A robot arm stands on a cabinet, and this part, hidden under the 1.5 mm top sheet, ties the arm's foot to the steel frame below. From the arm's axis, the foot has four M6 screws on a 120 mm circle, at 0°, 90°, 180° and 270°, that reach 10.5 mm below the sheet, and two 4 mm dowels at x ±65.5, y 7.5 mm; the frame offers two rails, 40 mm wide and centred at x ±95 mm, with M6 threads at y -18 and 20 mm. The arm can tilt its foot with 70 N m in any direction, its cable comes up through the middle, cabinet walls stand at y -73 and 83 mm, an emergency stop hangs down at x 141 mm with a 20 mm nut, and 150 are needed a year.

The sheet must lie flat between foot and plate, so every screw head has to vanish: the four that hold the plate to the rails are countersunk. I choose 10 mm 6061-T6, laser cut and then drilled. The foot's screws then find 10 mm of thread. Tilted sideways, the plate carries at most 35 N m in the middle, where the 44 mm cable hole and two threads leave 84 mm of width: 35,000 / (84 × 10² / 6) = 25 MPa, well within the alloy. Tilted forward or back, the foot pulls at one end and pushes at the other with 70,000 / 120 = 583 N, midway between rail screws 190 mm apart, and each half of the plate has 42 mm of width there: (583 × 190 / 4) / (42 × 10² / 6) = 40 MPa, which the alloy also carries with ease. The outline of 230 by 140 mm covers both rails and stays clear of the walls and the stop button. Both dowel holes are reamed 0.02 mm under size, so the pins stay in the plate when the arm is lifted off, and a replacement arm comes back to the same place.

The part in OpenSCAD (millimetres):

```openscad
// Arm plate. The arm's axis stands at x = 0, y = 150; z = 0 is the plate's underside.

$fn = 96;

ARM_Y = 150;
TIGHT = 0.02;  // interference of pins that are pressed into aluminium
FOOT_PCD = 120;
FOOT_DOWEL = 4;
FOOT_DOWELS = [[65.5, 7.5], [-65.5, 7.5]];
RAIL_X = 95;
HEAD_BOLT_Y = [132, 170];
ARM_PLATE = [230, 140];
ARM_PLATE_T = 10;
CABLE_HOLE = 44;
eps = 0.1;

function bolt_circle(d, count, first = 0) =
    [for (k = [0 : count - 1]) let (a = first + 360 * k / count) d / 2 * [cos(a), sin(a)]];

HEAD_BOLTS = [for (y = HEAD_BOLT_Y, side = [-1, 1]) [side * RAIL_X, y]];
ARM_BOLTS = [for (p = bolt_circle(FOOT_PCD, 4)) p + [0, ARM_Y]];
ARM_DOWELS = [for (p = FOOT_DOWELS) p + [0, ARM_Y]];

module rectangle(size, r) {
    offset(r = r)
        square(size - 2 * [r, r], center = true);
}

// Holes through the plate, with 90 degree countersinks of diameter sink in its top.
module holes(d, spots, sink = 0) {
    for (p = spots)
        translate(p) {
            translate([0, 0, -eps])
                cylinder(d = d, h = ARM_PLATE_T + 2 * eps);
            if (sink > 0)
                translate([0, 0, ARM_PLATE_T - sink / 2 + d / 4])
                    cylinder(r1 = d / 4, r2 = sink / 2 + eps, h = sink / 2 + eps - d / 4);
        }
}

module arm_plate_holes() {
    holes(6, ARM_BOLTS);
    holes(6.6, HEAD_BOLTS, sink = 13.44);
    holes(FOOT_DOWEL - TIGHT, ARM_DOWELS);
}

difference() {
    translate([0, ARM_Y, 0])
        linear_extrude(ARM_PLATE_T)
            rectangle(ARM_PLATE, 6);
    holes(CABLE_HOLE, [[0, ARM_Y]]);
    arm_plate_holes();
}
```
